- Closes a small drone from below: it covers the main board and lets its sensors see the floor.
- Datum in mm: x from the centre line, y forward of the rotor square's middle, z from the floor. Stay above z = 4.
- Board: underside at z = 12.2. It needs support from below at (±6.3, -18.6), where locating pins, 1.3 across, come through it to z = 11.7. Two screw heads hang from it at (±7.7, 20.2), 2.7 across down to z = 11.53 and narrowing to 1.9 at z = 11.04.
- Ultrasonic transducer: 9.9 across at (0, 8.5), down to z = 5.2. Its soft collar, 11.4 across at z = 6.7 and 12.7 at z = 8, wants a light squeeze.
- Camera at (0, -7.5), down to z = 8.0.
- Barometer at (7.4, -13.2): the foam that shields it, 3.4 square and 3 thick, wants a seat at z = 9.15.
- Micro-USB socket: 7.5 x 2.5 under the board, mouth at y = -23.
- Screws, 1.4 thread: up against faces at z = 11.7, (±12.2, 23), and z = 11.2, (±10.8, -20). The front two pass through the nose's ears, 1 mm thick, into the frame.
- Ends: the nose begins at y = 24, with its underside at z = 11.6 near the screws. A bar of the frame crosses the rear at y = -23.2 to -21.9, underside z = 10.7.
- Motor leads enter at x = ±20, y = -9 to -5, through ducts of the battery's bed that are open below, at z = 10.7.
- A power button 3.6 wide slides in on the left at y = -13.9.
- The battery's bed, underside z = 13.8, may rest on it.
- Load: about 8 N, from battery and board in a 20 N landing.
- 200,000 a year.

This shell is seen and lightly loaded, so it is ABS with 1 mm walls, formed from below by the cavity and from above by the core.

It steps down toward the middle, where the sensors hang low. A ring round the transducer reaches z = 5.3. Inside, the ring is a funnel, 10.8 mm across at its foot and 12.2 at z = 8, which squeezes the collar. The camera looks through a hole that widens outward, so the rim stays out of its view.

Two posts meet the board's underside at the pins. Four small props reach up to the battery's bed; at 0.85 x 3 mm each they bear 8 / 10.2 = 0.8 MPa even if they take the whole load. A cradle lies 0.05 mm under the USB socket, so a plug pressed down does not load the solder alone.

Side wings carry a trough that lifts the leads inward. A notch and two cheeks guide the button. Four screws hold it all.

Two spots are tight. Ahead of y = 23.9 the front screws' ears pass under the nose: at z = 11.7 their tops would reach up to 0.1 mm into it, so they lie at z = 11.5 there, 0.1 mm clear. The front slope rises past the board's screw heads: from y = 20.3 at its foot it would touch them by 0.02 mm, so it starts at y = 21, which clears them by 0.24 mm and keeps the wall at 1 mm.

CAD program (FreeCAD, mm):

```python
"""Belly."""

import math
import FreeCAD as App
import Part
from FreeCAD import Vector

WAIST_Y = -7
REAR = -23.2
BAR_T = 1.3
FLOOR = 14.5
CLEARANCE = 1.6
BOSS_D = 3.1
FRONT_SCREW = (12.2, 23)
REAR_SCREW, REAR_EAR = (10.8, -20), 11.2  # its boss comes down to this height
BOARD_PIN = (6.3, -18.6)
WALL, GAP = 1, 0.1
NOSE_JOINT = 24
BELLY_TOP, SKIRT = 11.7, 10.7
PAN = ((13.15, -18.3, NOSE_JOINT - GAP), (12.8, -17.9, 21), 9.3)  # the front slope clears the board's screw heads
STEPS = [((10.9, -17.7, 1.4), (10.5, -16.9, -0.1), 8.2), ((10.8, -17.5, -0.4), (10.1, -16.1, -1.9), 7.1)]
KEEL_W, KEEL = 7.6, [(0, 7.3), (17, 7.3), (25, 8.15)]  # (y, z) of its underside
TAIL_W, TAIL = 4, [(-23.1, 8.1), (-15.5, 6.7), (5, 6.7)]
SONAR_Y = 8.5
SONAR_D = 9.9
SONAR_RING = (6.1, 5.3)
PEAK_W, PEAK_Y, PEAK_Z = 3.2, 19.8, 6.2  # the pointed fairing ahead of the transducer's ring
CAMERA_Y = -7.5
WING = [(12.5, -10.6), (21.2, -9.1), (19.75, WAIST_Y), (20.7, -4.8), (12.5, -3.4)]
WING_UNDER = [(12, 9.3), (13.2, 9.3, 6), (16.5, 9.7, 12), (21.5, 9.1)]  # (x, z)
WING_RAMP = [(16.5, SKIRT), (21.5, 10)]  # (x, z); the leads run up it into the duct
BUTTON_Y = -13.9
BUTTON_W = 3.6
BAY_WALL = 0.7
BOARD_Z = 12.2
FOAM_W = 3.4
FOAM_Z = 9.15
BAROMETER = (7.4, -13.2)
USB_W = 7.5
USB_H = 2.5
HAND = (1, -1)
FAR = 60


def slope(degrees):
    return math.tan(math.radians(degrees))


def both(half):
    """A whole outline from its right half."""
    return [*half, *((-x, *rest) for x, *rest in reversed(half) if x)]


def across(axis, at, p):
    """A point on the plane across an axis. Outlines on it are (y, z), (x, z) or (x, y)."""
    return {"x": Vector(at, p.x, p.y), "y": Vector(p.x, at, p.y), "z": Vector(p.x, p.y, at)}[axis]


def outline(axis, at, points, radius=0, grow=0):
    """A flat outline with rounded corners, grown or shrunk all round. A third number gives a corner its own radius."""
    threes = lambda ring: zip([ring[-1], *ring], ring, [*ring[1:], ring[0]])
    points = [b for a, b, c in threes(points) if abs((b[0] - a[0]) * (c[1] - b[1]) - (b[1] - a[1]) * (c[0] - b[0])) > 1e-9]
    if sum(a[0] * b[1] - a[1] * b[0] for a, b, _ in threes(points)) < 0:
        points.reverse()
    corners = []
    for a, b, c in threes(points):
        u = Vector(b[0] - a[0], b[1] - a[1], 0).normalize()
        v = Vector(c[0] - b[0], c[1] - b[1], 0).normalize()
        p = Vector(b[0], b[1], 0) + Vector(u.y + v.y, -u.x - v.x, 0) * (grow / (1 + u.dot(v)))
        r, half = b[2] if len(b) > 2 else radius, math.acos(u.dot(v)) / 2
        if r:
            corner = [p - u * (r * math.tan(half)), p + (v - u).normalize() * (r * (1 / math.cos(half) - 1)), p + v * (r * math.tan(half))]
        else:
            corner = [p]
        corners.append([across(axis, at, q) for q in corner])
    edges = []
    for _, corner, following in threes(corners):
        if len(corner) > 1:
            edges.append(Part.Arc(*corner).toShape())
        edges.append(Part.LineSegment(corner[-1], following[0]).toShape())
    return Part.Wire(edges)


def prism(axis, start, end, points, radius=0, grow=0):
    """An outline extruded along an axis."""
    way = Vector(*(float(axis == name) for name in "xyz"))
    return Part.Face(outline(axis, start, points, radius, grow)).extrude(way * (end - start))


def lofted(axis, sections, radius=0):
    """A solid through outlines, each given with its place along the axis."""
    return Part.makeLoft([outline(axis, at, points, radius) for at, points in sections], True, True)


def rectangle(u0, u1, v0, v1):
    return [(u0, v0), (u1, v0), (u1, v1), (u0, v1)]


def post(x, y, bottom, top, d, angle=1):
    """A round boss or hole, narrowing from its bottom toward its top; either may be the higher one."""
    tall = abs(top - bottom)
    return Part.makeCone(d / 2, d / 2 - tall * slope(angle), tall, Vector(x, y, bottom), Vector(0, 0, top - bottom))


def pair(shape):
    """A shape on the right, and its mirror image on the left."""
    return [shape, shape.mirror(Vector(0, 0, 0), Vector(1, 0, 0))]


def under(top, bottom, reach=FAR):
    """All that lies between two (x, z) lines, on the right."""
    return prism("y", -reach, reach, [*top, *bottom])


def turned(*points):
    """A solid of revolution about z through (radius, z) points."""
    return Part.Face(outline("y", 0, list(points))).revolve(Vector(0, 0, 0), Vector(0, 0, 1), 360)


def tub(top, bottom, z, wall):
    """One level of the belly, or with wall the room in it."""
    plan = lambda w, y0, y1: rectangle(-w, w, y0, y1)
    rise = lambda at: [a + (b - a) * (at - z) / (BELLY_TOP - z) for a, b in zip(bottom, top)]
    ramp = wall * math.hypot(1, (top[2] - bottom[2]) / (BELLY_TOP - z))
    rows = [(at, rise(at)) for at in (z + wall, BELLY_TOP + wall / 4)]
    return lofted("z", [(at, plan(w - wall, y0 + wall, y1 - ramp)) for at, (w, y0, y1) in rows], 1.2 - wall)


def ridge(line, width, lean, wall, y0, y1, edge=0):
    """A keel along the belly: its underside follows a (y, z) line, and its sides lean out."""
    low = min(z for _, z in line)
    section = [(width - wall, low - 1), (width - wall + lean, BELLY_TOP + 1)]
    side = prism("x", -20, 20, [*((y, z + wall) for y, z in line), (line[-1][0], BELLY_TOP + wall / 4), (line[0][0], BELLY_TOP + wall / 4)])
    keel = side.common(prism("y", y0, y1, both(section)))
    if edge:
        keel = keel.makeFillet(edge, [e for e in keel.Edges if e.BoundBox.YLength > 1 and e.CenterOfMass.z < SKIRT])
    return keel


def belly_body(wall=0):
    """The belly as a solid, or with wall the room in it."""
    r, z = SONAR_RING
    pan, *steps = [tub(*level, wall) for level in (PAN, *STEPS)]
    body = pan.fuse(steps).removeSplitter()
    body = body.fuse(ridge(KEEL, KEEL_W - 0.7, 1.1, wall, SONAR_Y, NOSE_JOINT - GAP + wall)).removeSplitter()
    body = body.fuse(ridge(TAIL, TAIL_W - 0.5 - wall / 10, 2.2, wall, TAIL[0][0] + wall, TAIL[-1][0], 0 if wall else 0.8)).removeSplitter()
    ring = turned((0, z + wall), (r - wall * 0.7, z + wall), (KEEL_W - 0.5 - wall, 7.6 + wall * 0.4), (KEEL_W - wall, BELLY_TOP + wall / 4), (0, BELLY_TOP + wall / 4))
    return body.fuse(ring.translated(Vector(0, SONAR_Y, 0))).removeSplitter()


def wing_ramp(extra=0):
    """A trough in the wing's tip, between the duct's walls."""
    (x0, y0), (x1, y1), _, (x2, y2), (x3, y3) = WING
    rim = 0.4 - extra
    ramp = under([(x, z - extra) for x, z in WING_RAMP], [(WING_RAMP[-1][0], 15), (WING_RAMP[0][0], 15)])
    return ramp.common(prism("z", 5, 15, [(x0, y0 + rim + 0.3), (x1 + 1, y1 + rim + 0.2), (x2 + 1, y2 - rim - 0.2), (x3, y3 - rim - 0.3)]))


def belly_room(extra=0):
    """The hollow of the belly, with the USB socket's cradle and the notches for the leads, the button and the rear bosses."""
    room = belly_body(WALL - extra)
    room = room.cut(pair(post(*FRONT_SCREW, 8, 13, 5 - 2 * extra)))
    room = room.cut(pair(post(*BOARD_PIN, 6, 13, 3.2 - 2 * extra)))
    room = room.fuse(prism("y", -25, -17, rectangle(-USB_W / 2 - GAP, USB_W / 2 + GAP, BOARD_Z - USB_H - 0.05, 15), 0.7 + extra, extra))
    room = room.fuse(prism("x", -16, 16, rectangle(WING[0][1] + 1, WING[-1][1] - 1, SKIRT, 13), 0, extra))
    room = room.fuse(prism("x", -16, -10, rectangle(BUTTON_Y - BUTTON_W / 2 - GAP, BUTTON_Y + BUTTON_W / 2 + GAP, PAN[2] + WALL, 13), 0, extra))
    notch = prism("z", REAR_EAR, 13, rectangle(REAR_SCREW[0] - BOSS_D / 2 - GAP, 16, -25, PAN[0][1] - 0.05), 0, extra)
    return room.fuse(pair(notch.translated(Vector(0, 0, -extra)))).removeSplitter()


def belly_holes():
    """What the outside of the mould forms: the sensors' windows, the screws' holes and the recesses for their heads."""
    holes = [post(0, SONAR_Y, 4, 7, SONAR_D + 0.5), post(0, CAMERA_Y, 6, 8.5, 4, 22)]
    for (x, y), top in ((FRONT_SCREW, BELLY_TOP), (REAR_SCREW, REAR_EAR)):
        holes += [*pair(post(x, y, 8, top - WALL, 3.2)), *pair(post(x, y, 8, top, CLEARANCE + 0.05, 0.3))]
    return holes


def make_belly():
    x, y = FRONT_SCREW
    belly = belly_body()
    belly = belly.fuse(prism("z", SKIRT, BELLY_TOP, rectangle(-12.9, 12.9, REAR + BAR_T + GAP, -17.5), 0.8))
    belly = belly.fuse(pair(prism("z", REAR_EAR - WALL, SKIRT, rectangle(8.1, 12.9, REAR + BAR_T + GAP, -17.5), 0.8)))
    belly = belly.fuse(prism("z", SKIRT, BELLY_TOP, both([(0, y - 1.6), (x + 0.9, y - 1.6), (x + 1.8, y - 0.7), (x + 1.8, y + 0.9), (x + 0.9, y + 1.8), (x - 0.8, y + 1.8), (x - 1.7, PAN[0][2]), (0, PAN[0][2])])))
    belly = belly.removeSplitter()
    belly = belly.cut(pair(prism("z", BELLY_TOP - 0.2, BELLY_TOP + 1, rectangle(10, 15, PAN[0][2], 26))))  # the ears' front ends pass under the nose
    wing = prism("z", 5, SKIRT, WING).common(under(WING_UNDER, [(WING_UNDER[-1][0], SKIRT + 1), (WING_UNDER[0][0], SKIRT + 1)]))
    belly = belly.fuse(pair(wing)).removeSplitter()
    belly = belly.cut(pair(wing_ramp()))
    base = SONAR_Y + SONAR_RING[0] - 0.6
    belly = belly.fuse(lofted("y", [(base, [(0, PEAK_Z), (PEAK_W + 0.8, 7.6), (-PEAK_W - 0.8, 7.6)]), (PEAK_Y, [(0, 7.65), (0.3, 7.8), (-0.3, 7.8)])])).removeSplitter()
    belly = belly.cut(prism("z", SKIRT - 0.2, 15, rectangle(-8, 8, -25, REAR + BAR_T + GAP)))  # the lip passes under the frame's rear bar
    belly = belly.cut(belly_room())
    belly = belly.fuse(pair(post(*BOARD_PIN, SKIRT + 0.1, BOARD_Z, 2.9)))  # posts under the board
    belly = belly.cut(pair(post(*BOARD_PIN, BOARD_Z + 1, BOARD_Z - 0.8, 1.45)))
    belly = belly.fuse(post(*BAROMETER, STEPS[1][2] + WALL / 2, FOAM_Z, FOAM_W + 0.1).cut(post(*BAROMETER, FOAM_Z + 0.1, STEPS[1][2] + WALL, 1.4)))  # seat for the foam
    for side in HAND:  # cheeks that guide the button
        cheek = BUTTON_Y + side * (BUTTON_W / 2 + GAP + 0.03)
        belly = belly.fuse(prism("z", PAN[2] + WALL / 2, BELLY_TOP, rectangle(-12.5, -10.6, cheek, cheek + side * WALL)))
    for y0, y1 in ((13, 16), (1, 4)):  # props under the bay
        belly = belly.fuse(pair(prism("z", BELLY_TOP - 0.5, FLOOR - BAY_WALL, rectangle(12.2, 13.05, y0, y1))))
    belly = belly.removeSplitter()
    return belly.cut(belly_holes()).removeSplitter()


result = make_belly()
Part.show(result)
```
